The wings of a large moving insect come off for transport, and on each side this part stays on the hinge and receives their 6 mm steel root plate, held by two M8 screws. On the contact face, with u outward along the wing and v toward the tail, the screws sit at (17, -2) and (17, 28) mm; the hinge's hub, a 40 mm steel tube, has its axis through (-31, -2), rising toward the tail at 32.5° to the face and heading 66° from u toward v. A push on the wing tip, with the wings' weight, bends the part with 130 N m across the line of the screws, outdoors, and 60 are needed a year.

The hub runs aslant through the plane of the seat, which makes the joint awkward but the part itself flat. I laser-cut it from 8 mm plate and weld it to the hub.

A 40 mm tube cut at 32.5° leaves an ellipse 74 mm long. The notch follows that ellipse, lengthened because the hub shifts as it passes through the plate's thickness. The seat takes in one side of the hub, so the weld is long.

Across the screws the plate is 70 mm wide, less two 8 mm holes: 54 x 8² / 6 = 576 mm³, and 130 N m gives 226 MPa. S235, which yields at 235 MPa, would have almost no margin, so it is S355.

Both holes are tapped M8 in the plate, whose 8 mm gives a full diameter of thread. The screws go in from the wing's side, and no nut has to be held underneath.

CAD program (CadQuery, mm):

```python
"""Wing seat. The hub passes aslant through its notch.

x is u and y is v, as on the left side. z = 0 is the plate's middle, so the contact face lies at z = 4. The right side takes the same piece turned over.
"""

import math
import cadquery as cq

BODY = cq.Vector(0, -300, 835)
WING_ROOT, WING_SWEEP, WING_RISE, WING_PITCH = (100, 0, 80), 21.6, 21, 43
RIM_D = 10
ROOT_SCREWS = [(17, -2), (17, 28)]
WING_SEAT_T = 8
WING_SEAT_OUT = 30
WING_SEAT_EDGES = (-26, 44)
WING_SEAT_LAP = 6
WELD_PLAY = 0.3  # where one piece passes through another and is welded
WING_HINGE = (76, 67)
WING_HUB_D = 40
X, Y, Z = cq.Vector(1, 0, 0), cq.Vector(0, 1, 0), cq.Vector(0, 0, 1)


def spot(place, x=0, y=0, z=0):
    return cq.Vector(*(place * cq.Location((x, y, z))).toTuple()[0])


def way(place, x=0, y=0, z=0):
    return spot(place, x, y, z) - spot(place)


def inside(x, y, z):
    return BODY + cq.Vector(x, y, z)


FORE_AT = (
    cq.Location(inside(*WING_ROOT))
    * cq.Location(cq.Vector(0, 0, 0), Z, WING_SWEEP)
    * cq.Location(cq.Vector(0, 0, 0), Y, -WING_RISE)
    * cq.Location(cq.Vector(0, 0, 0), X, -WING_PITCH)
)
WING_SEAT_AT = FORE_AT * cq.Location((0, 0, -(RIM_D + WING_SEAT_T) / 2))

hinge = WING_SEAT_AT.inverse * cq.Location(cq.Plane(inside(WING_HINGE[0], 0, WING_HINGE[1]), X, Y))
lead = way(hinge, z=1)
centre, slope = spot(hinge) - lead * (spot(hinge).z / lead.z), abs(lead.z)
aft = cq.Vector(lead.x, lead.y, 0).normalized()
shift, reach = WING_SEAT_T / 2 * math.sqrt(1 - slope**2) / slope, WING_HUB_D / 2 / slope

outline = [
    centre - aft * (reach - WING_SEAT_LAP),
    *(cq.Vector(WING_SEAT_OUT, v, 0) for v in WING_SEAT_EDGES),
    centre + aft * (reach + shift + WING_SEAT_LAP),
]
corners = [(p.x, p.y) for p in outline]
notch = cq.Location(cq.Plane(cq.Vector(centre.x, centre.y, 0), aft, Z))

profile = (
    cq.Sketch()
    .polygon(corners + corners[:1])
    .push([notch])
    .rect(2 * shift, WING_HUB_D + WELD_PLAY, mode="s")
    .reset()
    .push([notch * cq.Location((u, 0, 0)) for u in (-shift, shift)])
    .ellipse(reach + WELD_PLAY, (WING_HUB_D + WELD_PLAY) / 2, mode="s")
    .reset()
    .push(ROOT_SCREWS)
    .circle(8 / 2, mode="s")  # M8
    .reset()
)

result = cq.Workplane("XY").placeSketch(profile).extrude(WING_SEAT_T / 2, both=True)
```
